- Job: carry heat from the motor-drive transistors on a robot joint's circuit board into the plate below.
- Datum: the plate's top face, below the middle of the transistor row; x runs along the row.
- Plate: aluminium, 3 mm thick. It may be drilled and is reachable from below on the bench.
- Board: underside at z = 15 mm, bare above the part, held by its own posts. Three transistor pairs at 7 mm pitch on its top; their heat comes down through the board.
- Between part and board goes a soft insulating pad, 2.5 mm thick, 3 W/m K, cut to suit. It needs 15 to 25% squeeze.
- Room: a turning ring starts at y = +11 mm, a post at y = −12.7 mm; 20 mm is free each way along x.
- Board to plate, pad included: 1.5 K/W at most.
- The joint swings and stops hard; nothing may loosen or pierce the pad.
- 3,000 a year.

The pad sets the height. A 13 mm block leaves 2 mm under the board, which squeezes the 2.5 mm pad by 20%.

The pad also sets the area, because it is the main resistance. On 36 × 20 mm it gives 2 mm / (3 W/m K × 720 mm²) = 0.93 K/W. The block in 6061-T6 adds only about 0.11, so the sum is near 1.04 K/W if the heat spreads over the whole pad, plus a little for the contact between block and plate. The 20 mm width leaves 1 mm to the turning ring and 2.7 mm to the post.

Two M3 threads, 20 mm apart, enter from below, so the pad's face stays unbroken. They are 7 mm deep and drilled to 8.5, with 4.5 mm of solid metal above. An M3 × 8 screw through the 3 mm plate engages 5 mm. Thread locker keeps both screws tight.

A plain block needs little milling: it is sawn from 20 × 15 mm flat bar, milled on one broad face to 13 ± 0.1 mm, then drilled and tapped in a jig. Bar is not stocked 13 mm thick, and 12 mm bar would leave a 3 mm gap, which the pad can't fill. Tumbling takes off the burrs that could cut the insulating pad.

The model, in FreeCAD:

```python
"""Heat block."""

import FreeCAD as App
import Part
from FreeCAD import Vector

PITCH = {2: 0.4, 2.5: 0.45, 3: 0.5, 4: 0.7, 5: 0.8, 6: 1}
HEAT_BLOCK = (36, 20, 13)
HEAT_SCREWS = [(-10, 0), (10, 0)]
HEAT_SCREW_DEPTH = 7
FLIP = App.Rotation(Vector(1, 0, 0), 180)


def drill_depth(size, depth):
    return depth + 3 * PITCH[size]


def bore_down(d, depth):
    """A hole down from the origin."""
    return Part.makeCylinder(d / 2, depth, Vector(0, 0, -depth))


def tapped(size, depth):
    """A blind thread down from the origin, drilled three pitches deeper."""
    thread = bore_down(size, depth)
    drill = bore_down(size - PITCH[size], drill_depth(size, depth))
    return thread.fuse(drill)


def make_heat_block():
    """Carries the transistors' heat from the pad into the plate below; z = 0 on the plate's top face."""
    length, width, height = HEAT_BLOCK
    block = Part.makeBox(length, width, height, Vector(-length / 2, -width / 2, 0))
    for x, y in HEAT_SCREWS:
        hole = tapped(3, HEAT_SCREW_DEPTH)
        hole.Placement = App.Placement(Vector(x, y, 0), FLIP)
        block = block.cut(hole)
    return block.removeSplitter()


result = make_heat_block()
Part.show(result)
```
